The front door of a machine cabinet is a folded skin of 1.5 mm steel, open at its sides. This piece closes the hinge side at the skin's end and stiffens the door.

Measure forward from the door's back edge, and up from its bottom. The skin's outside passes through (47, 0), (65, 115), (65, 550) and (31, 661), with 3 mm outer radii at its folds; top and bottom run back to 0.

Two concealed hinges sit inside the door, at heights 190 and 470. Their pivot is 47 forward and about 13 mm in from this side. Each has a fixed arm, 4 mm thick and 16 mm wide, centred on the pivot. With the door shut, it runs back past the door's back edge to the cabinet's post. As the door opens to 90 degrees, the arm has to pass out through this side. The finished door is painted as one. We need 200 a year.

The piece is welded to the skin, which settles the material: the same 1.5 mm DC01, so both heat alike and share one coat of powder. The piece stays flat and is laser cut, with no fold of its own.

Its outline follows the skin's outside, including the 3 mm radii, so the edges lie flush and a short weld closes the corner.

The hinge arms need openings. Seen from the door, each arm swings forward from the back edge until it points straight out through the cheek. A closed window would leave a strip at the back, which would strike the arm and keep the door from opening, so I use slots open to the back edge. They are 6 mm high, giving the 4 mm arm 1 mm above and below. They reach 55 mm forward, which is the pivot's 47 plus half the arm's width. At 90 degrees the arm's flank therefore lies at the slot's end.

Only 10 mm of cheek remains in front of each slot, but there the skin is welded to it and carries the load.

The part in build123d (millimetres):

```python
"""Hinge cheek. x runs backward, with the door's back edge at x = 25; y runs up from the door's bottom; the sheet's middle is at z = 0."""

from build123d import *

SKIRT_Z = 90
SKIN = 1.5
FACE_Y = -6
DOOR_TOP = 751
DOOR_BEVELS = (640, 205)
DOOR_Y, DOOR_BACK, DOOR_TOE = -40, 25, -22
PIVOT_AT = (-320, -22)
HINGE_ARM = (16, 4)
DOOR_HINGE_ZS = (280, 560)
UP = (0, 0, 1)
CUT = Mode.SUBTRACT


def block(xs, ys, zs, mode=Mode.ADD):
    with Locations((min(xs), min(ys), min(zs))):
        Box(abs(xs[1] - xs[0]), abs(ys[1] - ys[0]), abs(zs[1] - zs[0]), align=Align.MIN, mode=mode)


def about(size, middle=0):
    return middle - size / 2, middle + size / 2


def outline_of(corners, plane=Plane.XY):
    """A sketch through corners (u, v) or (u, v, radius)."""
    with BuildSketch(plane) as outline:
        Polygon(*(c[:2] for c in corners), align=None)
        for u, v, r in (c for c in corners if len(c) == 3):
            fillet(outline.vertices().sort_by_distance((u, v, 0))[0], r)
    return outline.sketch


def stretch(section, way, span):
    """Extrudes a sketch along way, from span[0] to span[1]."""
    extrude(Pos(Vector(way) * span[0]) * section, amount=span[1] - span[0], dir=way)


DOOR_SECTION = [(y, z - SKIRT_Z) for y, z in ((DOOR_BACK, DOOR_TOP), (FACE_Y, DOOR_TOP), (DOOR_Y, DOOR_BEVELS[0]), (DOOR_Y, DOOR_BEVELS[1]), (DOOR_TOE, SKIRT_Z), (DOOR_BACK, SKIRT_Z))]
HINGE_SLOT = HINGE_ARM[1] + 2  # its end meets the hinge's arm when the door is open
hinge_zs = DOOR_HINGE_ZS

with BuildPart() as cheek:
    stretch(outline_of([DOOR_SECTION[0], *((*corner, 2 * SKIN) for corner in DOOR_SECTION[1:-1]), DOOR_SECTION[-1]]), UP, about(SKIN))
    for z in hinge_zs:
        block((PIVOT_AT[1] - HINGE_ARM[0] / 2, DOOR_BACK), about(HINGE_SLOT, z - SKIRT_Z), about(SKIN), CUT)

result = cheek.part
```
